At each end of a sheet folder's clamping beam, a shaft carries the beam's pivot and shifts it when a hand lever is set up to 36° either side of plumb, which must move the beam by about 8 mm from one end of the sweep to the other; 120 are needed a year. Measured outward from the head plate's inner face, the shaft turns in a dry-lined 55 mm bush from −140 to −100 mm and an 85 mm one from 0 to 40, carries a spherical bearing of 70 mm bore and 49 mm width centred at −60, and passes through a 20 mm thick retaining cap on the plate's outer face to the lever, which lies from 88 to 108. The bearing pushes it up with 206 kN, the sum of 133 kN from the cylinder and 73 kN from the nose, and it must go in from outside with the beam already in place.

The beam's pin stands 7 mm off the shaft's axis, toward the lever, and so moves by 2 × 7 × sin 36° = 8.2 mm. Its farthest side is 7 + 35 = 42 mm from the axis, just inside the 42.5 mm radius of the outer journal, so the whole shaft slides in through that bush.

The inner bush takes 206 × 80 / 140 = 118 kN. Under the bearing this bends the pin with 118 kN × 60 mm / (π × 70³ / 32) = 210 MPa, which suits tempered 42CrMo4 bar. I turn it, with the pin cut in jaws bored off centre, then induction-harden and grind spigot, pin and journal.

The journal ends in a shoulder behind the cap, and a 50 mm neck passes through. The upward load alone can turn the shaft with up to 206 × 7 × sin 36° = 850 Nm if friction holds nothing, so the lever sits on two wide flats 25 mm apart. An M12 thread in the end holds it on.

The model, in FreeCAD:

```python
"""Eccentric."""

import math

import FreeCAD as App
import Part
from FreeCAD import Vector


def wide(span):
    return span[1] - span[0]


ENDS = (-1, 1)
RUN = 0.06  # running clearance, off the shaft
SNUG = 0.02  # of a bought bearing or bush: tight in its seat, and free on its shaft
HEAD_X = (1755, 1795)
BLIND = {3: 10, 4: 11, 5: 12, 6: 14, 8: 20, 10: 24, 12: 30}  # depth of a blind tapped hole
WEB_X = (1595, 1615)
PIVOT_POST_X = (WEB_X[1], 1655)
THROW = 7
JOURNAL = 85
SPIGOT = 55
SPIGOT_FILLET = 3
BEAM_PIN = 70
NECK = 50
STUB = 45
STUB_FLATS = 25
LEVER_X = (1843, 1863)
Z = Vector(0, 0, 1)


def block(xs, ys, zs):
    """A box between three spans."""
    return Part.makeBox(abs(wide(xs)), abs(wide(ys)), abs(wide(zs)), Vector(min(xs), min(ys), min(zs)))


ECCENTRIC_Z = (PIVOT_POST_X[0] - HEAD_X[0], wide(HEAD_X) - 0.2, LEVER_X[0] - HEAD_X[0], LEVER_X[1] - HEAD_X[0] - 0.5)  # ends of spigot, journal, neck and stub
SPIGOT_ROOT = PIVOT_POST_X[1] - HEAD_X[0] + SPIGOT_FILLET + 2

tip, collar, shoulder, end = ECCENTRIC_Z
spigot, journal, neck, stub = (SPIGOT - RUN) / 2, (JOURNAL - RUN) / 2, NECK / 2, (STUB - RUN) / 2

# half section, from the outer end of the spigot's fillet round to its inner end
points = [Vector(x, 0, z) for x, z in (
    (spigot + SPIGOT_FILLET, SPIGOT_ROOT), (journal - 0.3, SPIGOT_ROOT), (journal - 0.3, 0), (journal, 2), (journal, collar),
    (neck, collar), (neck, shoulder), (stub, shoulder), (stub, end - 1), (stub - 1, end), (0, end),
    (0, tip), (spigot - 1, tip), (spigot, tip + 2), (spigot, SPIGOT_ROOT - SPIGOT_FILLET))]
reach = SPIGOT_FILLET * (1 - math.sqrt(0.5))
root = Part.Arc(points[-1], Vector(spigot + reach, 0, SPIGOT_ROOT - reach), points[0]).toShape()
profile = Part.Wire(Part.makePolygon(points).Edges + [root])
body = Part.Face(profile).revolve(Vector(0, 0, 0), Z, 360)

# the beam's pin is turned off centre
waste = Part.makeCylinder(JOURNAL, -tip, Vector(0, 0, tip))
waste = waste.cut(Part.makeCylinder((BEAM_PIN - SNUG) / 2, -tip, Vector(THROW, 0, tip)))
body = body.cut(waste)

for e in ENDS:
    body = body.cut(block((-STUB, STUB), (e * (STUB_FLATS - RUN) / 2, e * STUB), (shoulder, end)))
body = body.cut(Part.makeCylinder(12 / 2, BLIND[12], Vector(0, 0, end), -Z))

result = body.removeSplitter()
Part.show(result)
```
